When a robot's carrying disc rises, a gap opens between it and the deck, with gears below. This part keeps fingers and dropped goods out. Heights are from the deck's top face.

- Disc: steel, 640 mm across. Its underside is at −10 mm when down and +50 mm when up. The part hangs from it and turns with it.
- Deck: 4 mm thick, with a round opening of 646 mm.
- The gap must stay closed at every height and angle.
- Inside, a frame that rises with the disc reaches a radius of 306 mm.
- Below, fixed cable ducts reach up to −74 mm.
- It carries no shelf load, but must survive a knock from a foot.
- Quantity: 300 a year.

The gap is circular and the disc turns, so the guard has to be a plain hoop with the disc's own outside diameter, 640 mm. That keeps the same 3 mm gap to the deck at all heights.

Its height follows from the stroke. With the disc up, the lower edge must still be below the deck's underside at −4 mm, which takes more than 54 mm. At 56 mm the edge stops at −6 mm. With the disc down it reaches −66 mm, 8 mm above the ducts.

It is 3 mm mild steel, which welds to the disc and stands a kick. The inside radius of 317 mm clears the frame by 11 mm. A laser-cut strip of about 2.0 m is rolled to a hoop and butt-welded, so no tool is needed beyond the rolls. It is coated together with the disc after welding.

The part in CadQuery (millimetres):

```python
"""Disc guard. A band under the disc's rim: no gap opens over the deck as the disc rises, and the gears stay out of reach.
Here z = 0 is the band's lower edge, which lies 66 mm below the deck's top face when the disc is down."""

import cadquery as cq

DISC_D = 640
DISC_GUARD_D, DISC_GUARD_T, DISC_GUARD_H = DISC_D, 3, 56    # it stays in the deck's opening over the whole stroke

result = (
    cq.Workplane("XY")
    .circle(DISC_GUARD_D / 2)
    .circle(DISC_GUARD_D / 2 - DISC_GUARD_T)
    .extrude(DISC_GUARD_H)
)
```
